Inside a robot's forearm joint, nine cables and air tubes, a bundle about 15 mm across, pass through a hollow drive shaft. They need a guard that turns with the forearm and keeps them off the shaft, which spins at up to about 4050 rpm. Measure back from the front face of the forearm's flange: the flange offers a 33 mm seat, 6 mm deep, followed by a 29 mm hole. The shaft's bore is also 29 mm and runs from 8.5 to 68.8 mm. The joint rolls ±200°, so the lines twist and rub lightly inside the guard. The place is dry, and 800 are needed a year.

The lines must meet neither the spinning bore nor a sharp edge. I turn the guard from acetal bar, which is smooth and slides well against cable jackets.

The tube is 28.2 mm outside, which leaves 0.4 mm all round in the 29 mm shaft. A 1.5 mm wall gives a bore of 25.2 mm, so a 15 mm bundle has about 10 mm to spare for twisting and for threading lines through.

The whole piece is 70.5 mm long. It therefore stands 1.7 mm out of the shaft's far end and keeps the lines off the rotating edge. Both mouths have 0.5 mm chamfers.

A head 6 mm long fills the flange's seat. At 33.1 mm it is 0.1 mm oversize, so it presses in and needs no screws. The step behind it sets the depth.

CAD program (build123d, mm):

```python
"""J4 sleeve. Its axis is z. The front face of the forearm's flange lies at z = -543, and the tube runs back from there toward -z."""

import math
from collections import namedtuple
from build123d import *

FOREARM = 650
LEAD_IN = 0.5
PITCH = {3: 0.5, 4: 0.7, 5: 0.8, 6: 1, 8: 1.25, 10: 1.5, 12: 1.75}
ADD = Mode.ADD
CUT = Mode.SUBTRACT


def polar(r, angle, about=(0, 0)):
    return about[0] + r * math.cos(math.radians(angle)), about[1] + r * math.sin(math.radians(angle))


def rounded(points):
    """The circles of a polygon whose corners are (u, v) or (u, v, radius)."""
    points = [(*p, 0)[:3] for p in points]
    if sum(a[0] * b[1] - a[1] * b[0] for a, b in zip(points, points[1:] + points[:1])) < 0:
        points.reverse()
    circles = []
    for before, (u, v, r), after in zip(points[-1:] + points, points, points[1:] + points[:1]):
        a, b = (Vector(p[0] - u, p[1] - v).normalized() for p in (before, after))
        centre = Vector(u, v) + (a + b).normalized() * (r / math.sin(math.radians(a.get_angle(b)) / 2))
        circles.append((centre.X, centre.Y, math.copysign(r, b.cross(a).Z)))
    return circles


def tangents(circles):
    """The straight runs of a string round circles, each from one circle to the next."""
    runs = []
    for (u0, v0, r0), (u1, v1, r1) in zip(circles, circles[1:] + circles[:1]):
        out = math.degrees(math.atan2(v1 - v0, u1 - u0) - math.acos((r0 - r1) / math.hypot(u1 - u0, v1 - v0)))
        runs.append((Vector(polar(r0, out, (u0, v0))), Vector(polar(r1, out, (u1, v1)))))
    return runs


def outline(circles):
    """The face that a string makes round circles (u, v, r), anticlockwise; a negative r is a hollow."""
    if len(circles) == 1:
        return Face(Wire.make_circle(circles[0][2], Plane((*circles[0][:2], 0))))
    runs, edges = tangents(circles), []
    for (a, b), (c, _) in zip(runs, runs[1:] + runs[:1]):
        edges.append(Edge.make_line(a, b))
        if (c - b).length > 1e-6:
            edges.append(Edge.make_tangent_arc(b, b - a, c))
    return Face(Wire(edges))


def pad(site, circles, height, mode=ADD, draft=0):
    """Extrudes an outline from a face, outward or (negative) inward."""
    sketch, way = site.plane * outline(circles), site.way * math.copysign(1, height)
    extrude(sketch if sketch.normal_at().dot(way) > 0 else -sketch, abs(height), dir=way, taper=draft, mode=mode)


def spin(profile, at=Location(), mode=ADD):
    """Revolves a profile of (r, z) or (r, z, radius) about the z axis of a place."""
    revolve(at * (Plane.XZ * outline(rounded(profile))), Plane(at).location.z_axis, mode=mode)


def ring(inside, outside, z0, z1, mode=ADD):
    spin([(inside / 2, z0), (outside / 2, z0), (outside / 2, z1), (inside / 2, z1)], mode=mode)


Hole = namedtuple("Hole", "kind site spots d depth cored", defaults=[0])


def hole_profile(hole):
    """Half the section of a hole. A blind thread is drilled three pitches deeper, a blind dowel hole 1 mm."""
    r, depth = hole.d / 2, hole.depth
    if hole.kind in ("tap", "ream"):
        core, more = (r - PITCH[hole.d] / 2, 3 * PITCH[hole.d]) if hole.kind == "tap" else (r - 0.1, 1)
        return [(0, 0), (r, 0), (r, -depth), (core, -depth), (core, -depth - more), (0, -depth - more - core * math.tan(math.radians(20)))]
    if hole.kind == "ream in a jig":
        return [(0, 0), (r, 0), (r, -depth - 1), (0, -depth - 1 - r * math.tan(math.radians(31)))]
    mouth = [(r + LEAD_IN, 0), (r, -LEAD_IN)] if hole.kind == "seat" else [(r, 0)]
    return [(0, 0), *mouth, (r, -depth), (0, -depth)]


def machine(cuts):
    """Takes faces, pockets, bores and holes off the part, one after the other."""
    for cut in cuts:
        with BuildPart() as tool:
            if isinstance(cut, Hole):
                spin(hole_profile(cut))
            else:
                pad(cut.site, cut.circles, cut.rise)
                if cut.island:
                    pad(cut.site, cut.island, cut.rise, CUT)
        with Locations(*([cut.site.at(spot) for spot in cut.spots] if isinstance(cut, Hole) else [Location()])):
            add(tool.part, mode=CUT)


Reducer = namedtuple("Reducer", "size ratio outer outer_bolts outer_count inner inner_bolts inner_count screw width step cup grip shaft bore grams")
J4_REDUCER = Reducer(25, 80, 110, 102, 12, 88, 77, 16, 4, 28, 3, 66, 23, 33, 29, 1700)
NOSE_X = 96
J4_BELT_X = 42.5
J4_FLANGE_X = NOSE_X + 1 - FOREARM
TUBE_REAR = J4_FLANGE_X + 7
Turned = namedtuple("Turned", "start outside inside cuts grooves", defaults=[(), (), ()])  # steps of (diameter, z of its end); grooves outside: root diameter, z from and to


def stepped(start, steps, way):
    """The profile of a row of steps with its outer corners chamfered; way is 1 outside and -1 in a bore."""
    points, radii = [], [d / 2 for d, _ in steps]
    for k, (r, z0, z1) in enumerate(zip(radii, [start] + [z for _, z in steps], [z for _, z in steps])):
        for z, toward, other in ((z0, 1, radii[k - 1] if k else None), (z1, -1, radii[k + 1] if k + 1 < len(steps) else None)):
            rise = 9 if other is None else way * (r - other)
            c = min(LEAD_IN, 0.6 * rise, 0.3 * (z1 - z0))
            points += [(r - way * c, z), (r, z + toward * c)][::toward] if rise > 0 else [(r, z)]
    return points


def turn(piece):
    outside = stepped(piece.start, piece.outside, 1)
    inside = stepped(piece.start, piece.inside, -1) if piece.inside else [(0, piece.start), (0, outside[-1][1])]
    spin(outside + inside[::-1])
    for root, z0, z1 in piece.grooves:
        ring(root, root + 4, z0, z1, CUT)


J4_SLEEVE_HEAD, J4_FLANGE_FRONT = 33, TUBE_REAR + 3
J4_SLEEVE = Turned(J4_BELT_X - 6 - FOREARM, [(J4_REDUCER.bore - 0.8, J4_FLANGE_FRONT - 6), (J4_SLEEVE_HEAD + 0.1, J4_FLANGE_FRONT)], [(J4_REDUCER.bore - 3.8, J4_FLANGE_FRONT)])
piece = J4_SLEEVE

with BuildPart() as part:
    turn(piece)
    machine(piece.cuts)

result = part.part
```
